On two of a quadcopter's four motors, this nut clamps the propeller down.

- Stud: M5 x 0.8, right-handed, standing 5.5 mm above the propeller's hub.
- Hub: flat on top, 11.5 mm across, bore 5.1 mm, glass-filled nylon.
- The motor drives with up to 0.083 N m, and reverses in flight. Normal drive tightens the nut and reversed drive loosens it, so the clamping must hold the propeller by friction.
- Pilots undo it on the grass with no more than a thin pin.
- These nuts must be told at a glance from left-handed ones on the other two motors, which are red.
- It spins at up to 25,500 rpm, so it must be balanced.
- 4,000 a year.

Balance calls for a round part, so I turn it from aluminium 6061-T6 and use no hexagon. Black anodising marks the right-hand thread.

A 2 mm hole runs straight across at 8.3 mm height for a pin. It lies 1.8 mm above the stud's end, so the pin passes freely. Tightened to 0.6 N m, the nut clamps with roughly 0.6 / (0.2 x 0.005) = 600 N. At one hub face friction then holds 0.2 x 600 x 4.1 mm = 0.5 N m, six times the motor's torque.

An 11.8 mm flange spreads that force over nearly the whole nylon hub. Above it the body is 9.8 mm across and closes in a dome at 12 mm height. The thread is 6.6 mm deep for 5.5 mm of stud, so the nut seats on the hub before the stud runs out of thread.

The model, in build123d:

```python
"""Right-hand nut."""

import math
from build123d import *

STUD_D = 5
NUT_H, NUT_FLANGE_D, NUT_FLANGE_H, NUT_D = 12, 11.8, 1.4, 9.8
NUT_CORE, NUT_THREAD, NUT_DRILL = 4.2, 6.6, 8
TOMMY_D, TOMMY_Z = 2, 8.3


def blend(before, corner, after, radius):
    """Where an arc of that radius leaves the leg before a corner, its middle, and where it meets the next leg."""
    back, on = (before - corner).normalized(), (after - corner).normalized()
    half = math.radians(back.get_angle(on)) / 2
    run = radius / math.tan(half)
    return corner + back * run, corner + (back + on).normalized() * (radius / math.sin(half) - radius), corner + on * run


def path(corners, closed=True):
    """A wire through corners (x, y, radius)."""
    points, stops = [Vector(x, y) for x, y, _ in corners], []
    for k, point in enumerate(points):
        radius = corners[k][2]
        stops.append(blend(points[k - 1], point, points[(k + 1) % len(points)], radius) if radius else (point, None, point))
    edges = []
    for k, (start, middle, end) in enumerate(stops):
        if middle is not None:
            edges.append(Edge.make_three_point_arc(start, middle, end))
        following = stops[(k + 1) % len(stops)][0]
        if (closed or k + 1 < len(stops)) and (following - end).length > 1e-6:
            edges.append(Edge.make_line(end, following))
    return Wire(edges)


def outline(corners, radius=0):
    """A face inside corners (x, y) or (x, y, radius), looking up."""
    corners = [(*corner, radius)[:3] for corner in corners]
    area = sum(a[0] * b[1] - b[0] * a[1] for a, b in zip(corners, corners[1:] + corners[:1]))
    return Face(path(corners if area > 0 else corners[::-1]))


NUT_PROFILE = [(0, 0, 0), (NUT_FLANGE_D / 2, 0, 0.3), (NUT_FLANGE_D / 2, NUT_FLANGE_H, 0.4), (NUT_D / 2, NUT_FLANGE_H + 0.3, 0.5),
               (NUT_D / 2 - 0.4, 6.8, 14), (2.4, NUT_H, 3.2), (0, NUT_H, 0)]

point = NUT_CORE / 2 / math.tan(math.radians(70))
with BuildPart() as nut:
    with BuildSketch(Plane.XZ):
        add(outline(NUT_PROFILE))
        Polygon((0, 0), (STUD_D / 2, 0), (STUD_D / 2, NUT_THREAD), (NUT_CORE / 2, NUT_THREAD), (NUT_CORE / 2, NUT_DRILL), (0, NUT_DRILL + point), align=None, mode=Mode.SUBTRACT)
    revolve(axis=Axis.Z)
    with Locations((0, 0, TOMMY_Z)):
        Cylinder(TOMMY_D / 2, NUT_FLANGE_D, rotation=(90, 0, 0), mode=Mode.SUBTRACT)

result = nut.part
```
